- Links a moving gantry to the end of its cable chain, which runs below deck level.
- Above: the flat underside of a gantry beam, with two M5 threads 30 mm apart across the travel.
- Below: the chain's end bracket, 48 mm wide. Its flat front face is 40 mm ahead of the line of those threads, and its two M5 threads, also 30 mm apart, are 114 mm below the beam. Its screws go in from the front.
- Between them it travels 2,500 mm along a deck slot 100 mm wide. Seen from the front, the middle between the threads is 1 mm to the left of the slot's middle. A finger must not be pinched against the slot's edges: keep at least 25 mm free on each side.
- The chain pulls with up to 50 N along the travel, about 141 mm below the beam.
- 200 a year.

The slot and the finger gap leave at most 50 mm of width, so the part is 48 mm wide, as wide as the chain's bracket. That leaves 25 mm free on the left and 27 mm on the right.

An angle is the direct shape: one leg under the beam, one hanging down the bracket's front face. The hanging leg reaches 124 mm down, 10 mm past the lower screws. The upper leg runs back 58 mm, so its screws stand clear of the bend and can be driven from below.

The pull bends the sheet. 50 N at about 140 mm is 7 N m, and at the upper leg's screw holes, where 37 mm of width is left, 3 mm sheet sees up to 126 MPa, well inside S235. At 2 mm it could reach 280 MPa, past yield. The end gives up to 4 mm, which does no harm, as the chain only carries leads and hoses.

It is laser-cut, bent once and zinc plated.

The model, in build123d:

```python
"""Chain mast. z = 0 is the beam's underside, and y = 0 lies 80 mm ahead of the upper screws."""

from build123d import *

BACK = (0, 1, 0)
UP = (0, 0, 1)
SIDES = (-1, 1)
UNDER = (Align.CENTER, Align.CENTER, Align.MAX)
CLEAR = {3: 3.4, 4: 4.5, 5: 5.5, 6: 6.6, 8: 9, 10: 11}
GANTRY_Z = 914
PANEL_T = 2
STRUT_TUBE = (40, 40, 4, 8)
STRUT_Z = 623
STRUT_TOP = STRUT_Z + STRUT_TUBE[1] / 2
Y_CHAIN = dict(width=88, height=35, wall=6.5, radius=55, pitch=46, low=1265, high=55, tongue=(40, 4), holes=[(-20, -25), (-20, 25)], screw=5)
MAST_Y, MAST_T, MAST_W, MAST_SCREW_X, MAST_SCREW_Y = 40, 3, 48, 15, 80  # it leaves a finger's 25 to each edge of the slot
Y_CHAIN_TOP = STRUT_TOP + PANEL_T + 2 * Y_CHAIN["radius"] + Y_CHAIN["height"]


def at(point, way=UP, x=None):
    """The place of a piece whose own z points along way."""
    return Plane(point, x_dir=x, z_dir=way).location


def seats(points, way):
    return [at(p, way) for p in points]


def holes(points, face, d, depth):
    """Holes into a face that looks along face."""
    with Locations(*seats(points, face)):
        Cylinder(d / 2, depth, align=UNDER, mode=Mode.SUBTRACT)


def beside(path, gap):
    """The path, moved to its left."""
    lefts = [Vector(a[1] - b[1], b[0] - a[0]).normalized() for a, b in zip(path, path[1:])]
    moved = [Vector(p) + (u + v) * (gap / (1 + u.dot(v))) for p, u, v in zip(path, [lefts[0], *lefts], [*lefts, lefts[-1]])]
    return [(p.X, p.Y) for p in moved]


def folded(path, t):
    """The section of a folded sheet that lies to the left of path; every bend has an inside radius of one thickness."""
    other = beside(path, t)
    with BuildSketch() as section:
        Polygon(*path, *other[::-1], align=None)
        for a, b, c, inner in zip(path, path[1:], path[2:], other[1:]):
            left_turn = (b[0] - a[0]) * (c[1] - b[1]) > (b[1] - a[1]) * (c[0] - b[0])
            for corner, radius in ((b, 2 * t if left_turn else t), (inner, t if left_turn else 2 * t)):
                fillet(section.vertices().sort_by_distance((*corner, 0))[0], radius)
    return section.sketch


MAST_DROP = GANTRY_Z - Y_CHAIN_TOP

with BuildPart() as mast:
    extrude(Plane.YZ * folded([(MAST_SCREW_Y + 15, 0), (MAST_Y - MAST_T, 0), (MAST_Y - MAST_T, -MAST_DROP)], MAST_T), amount=MAST_W / 2, both=True)
    holes([(s * MAST_SCREW_X, MAST_SCREW_Y, 0) for s in SIDES], UP, CLEAR[5], MAST_T)
    holes([(s * MAST_SCREW_X, MAST_Y, 10 - MAST_DROP) for s in SIDES], BACK, CLEAR[5], MAST_T)

result = mast.part
```
